This double gear takes the drive from a small motor to the second stage of a robot vacuum's wheel gearbox. It turns on a fixed 2 mm steel pin between a floor at z = 2.0 and a lid at z = 13.0. An acetal motor pinion (module 0.5, 14 teeth, z = 2.2 to 6.8) lies 11.5 mm away and must be geared down 14:32. On the other side, 14.4 mm away, an acetal wheel (module 0.6, 36 teeth, z = 7.8 to 12.8) must be driven at 12:36. That wheel's own pinion, 10.2 mm across, passes alongside below z = 7.8. All teeth have a 20 degree pressure angle, with pinions shifted by +0.3 and wheels by -0.3 module. The gear runs at 2,300 rpm and carries up to 0.019 N m, greased, in a closed case. Make 40,000 a year.

Speed matters more than strength here. At 0.019 N m the 12-tooth pinion sees 5 N, which is only about 6 MPa at the tooth root. Both neighbours are acetal, so this gear is PA6; the unlike pair wears less and runs more quietly.

Wheel and pinion are moulded in one piece, so no joint between them can slip. The 32-tooth wheel fills z = 2.2 to 7.0 and is 16.7 mm across, which leaves 0.9 mm to the pinion passing beside it. The 12-tooth pinion runs on to z = 12.8 and covers its mate's full 5 mm. That leaves 0.2 mm of end play at the floor and at the lid.

A 2.2 mm bore runs freely on the pin over the gear's full 10.6 mm length, which keeps it from tilting. The wheel's web is thinned to 2.2 mm from both faces so that it cools evenly and stays round.

The model, in CadQuery:

```python
"""First gear."""

import math
import cadquery as cq

LEAD_IN = 0.3
WHEEL_STAGES = [(0.5, 14, 32), (0.6, 12, 36), (0.7, 12, 36), (0.7, 12, 36)]  # module, pinion, wheel
SHIFT = 0.3
BACKLASH = 0.12
GEAR_PIN_D = 2.0
PIN_RUN_D = GEAR_PIN_D + 0.2
GEAR_Z = (2.2, 7.0, 7.8, 12.8)  # the two planes of teeth


def polar(r, a):
    return r * math.cos(math.radians(a)), r * math.sin(math.radians(a))


def teeth(module, count, z0, z1, shift, phase=0.0):
    """Involute teeth of 20 degrees; at phase 0 a tooth points along +x."""
    pressure = math.radians(20)
    pitch = module * count / 2
    base = pitch * math.cos(pressure)
    root = pitch - module * (1.25 - shift)
    tip = pitch + module * (1 + shift)
    thick = module * (math.pi / 2 + 2 * shift * math.tan(pressure)) - BACKLASH / 2

    def inv(a):
        return math.tan(a) - a

    def half(r):
        return math.degrees(thick / (2 * pitch) + inv(pressure) - inv(math.acos(min(base / r, 1))))

    def at(r, k, side):
        return polar(r, 360 / count * (k + phase) + side * half(r))

    start = max(base, root)
    middle = (start + tip) / 2
    profile = cq.Workplane("XY", origin=(0, 0, z0)).moveTo(*at(root, -1, 1))
    for k in range(count):
        profile = (
            profile.lineTo(*at(root, k, -1))
            .lineTo(*at(start, k, -1))
            .threePointArc(at(middle, k, -1), at(tip, k, -1))
            .lineTo(*at(tip, k, 1))
            .threePointArc(at(middle, k, 1), at(start, k, 1))
            .lineTo(*at(root, k, 1))
        )
    return profile.close().extrude(z1 - z0)


def wheel_disc(stage, z0, z1, hub_r, shift=-SHIFT, phase=0.5):
    """A toothed wheel whose web is thinned from both faces."""
    module, _, count = stage
    rim, web = module * (count / 2 - 1.6) - 1.3, (z1 - z0 - 2.2) / 2
    disc = teeth(module, count, z0, z1, shift, phase)
    for z in (z0, z1):
        disc = disc.cut(
            cq.Workplane("XY", origin=(0, 0, z - web)).circle(rim).circle(hub_r).extrude(2 * web)
        )
    return disc


# A wheel and the next stage's pinion in one, running on a pin.
driven, driving = WHEEL_STAGES[0:2]
a, b, _, d = GEAR_Z
hub_r = driving[0] * (driving[1] / 2 + 1 + SHIFT) + 0.2

# A hole with a lead-in at its mouth.
bore = (
    cq.Workplane("XZ")
    .polyline([
        (0, a - LEAD_IN),
        (PIN_RUN_D / 2 + 2 * LEAD_IN, a - LEAD_IN),
        (PIN_RUN_D / 2, a + LEAD_IN),
        (PIN_RUN_D / 2, d + 1),
        (0, d + 1),
    ])
    .close()
    .revolve(360, (0, 0, 0), (0, 1, 0))
)

result = (
    wheel_disc(driven, a, b, hub_r)
    .union(teeth(driving[0], driving[1], b, d, SHIFT))
    .cut(bore)
)
```
